Under the slide that drives an injection screw, this cap closes the bearing housing, keeps grease in and dust out, and supports the lower bearing. With the housing's underside as zero and up as positive, the housing is 130 mm across with a 100 mm bore and six M6 threads on a 115 mm circle; the bearing's outer ring starts at 4.5 mm, and a wave spring of 89 to 99 mm must sit under it in a gap of 1.5 mm; a 50 mm spindle runs through at up to 260 rpm, with a 50 x 72 x 8 mm shaft seal to be housed round it between -14 and 0 mm; and a 60 mm nut turns at -18 mm. If the screw sticks while it is drawn back, the bearing flattens the spring and pushes the cap down with 70 kN; 300 caps are needed a year.

Three things have to line up here: the housing's bore, the spring and the shaft seal. A 99.97 mm spigot centres the cap in the bore, and the 72 mm seal pocket is turned in the same chucking, so the seal runs true to the spindle.

The spigot is 3 mm high, which leaves the spring its 1.5 mm. Below the pocket a 4 mm lip with a 52 mm hole holds the seal and clears the spindle by 1 mm.

The flange is 15 mm thick. The worst pull acts about 10.5 mm inside the screw circle: if the flange twists as a free ring, 70,000 x 10.5 / 2π over (18 x 15²/6) mm³ gives about 173 MPa beside a counterbore, under C45's yield. It also ends 3 mm above the turning nut.

The six screw heads sit in counterbores 7 mm deep. Each screw takes 70 / 6 = 11.7 kN, just over the 11.6 kN proof load of an M6 of class 8.8, so the screws must be of class 12.9, which is good for 19.5 kN. The cap is turned from bar, drilled and painted on its rim and underside only: a coat on the spigot would fill its 0.03 mm of play in the bore.

CAD program (OpenSCAD, mm):

```openscad
// Bearing cap. z = 0 is its underside, 15 below the housing's underside; up is positive.

$fn = 192;
eps = 0.01;

PLAY = 0.06;
CLEAR_M6 = 6.6;  // ISO 273

HUB_D = 130;
RADIAL_BEARING = [55, 100, 21];
SPINDLE_SEAL = [50, 72, 8];
BEARING_CAP_T = 15;
CAP_SCREWS = [115, 6];  // pitch circle diameter, count
CAP_SPIGOT_H = 3;
CAP_LIP = 4;

shaft = SPINDLE_SEAL[0];
seal = SPINDLE_SEAL[1];
t = BEARING_CAP_T;
top = BEARING_CAP_T + CAP_SPIGOT_H;
spigot = RADIAL_BEARING[1] - PLAY / 2;

// Revolves corners [diameter, z].
module turn(profile) {
    rotate_extrude()
        polygon([for (p = profile) [p[0] / 2, p[1]]]);
}

// Hole of steps [diameter, depth] from its mouth.
module drill(steps) {
    for (s = steps)
        translate([0, 0, -eps])
            cylinder(d = s[0], h = s[1] + eps);
}

difference() {
    turn([
        [shaft + 2, 0], [HUB_D - 2, 0], [HUB_D, 1], [HUB_D, t],
        [spigot, t], [spigot, top - 0.5], [spigot - 1, top],
        [seal + 2, top], [seal, top - 2], [seal, CAP_LIP], [shaft + 2, CAP_LIP]
    ]);

    for (k = [0 : CAP_SCREWS[1] - 1])
        rotate([0, 0, 360 * k / CAP_SCREWS[1]])
            translate([CAP_SCREWS[0] / 2, 0, 0])
                drill([[11, 7], [CLEAR_M6, t + eps]]);
}
```
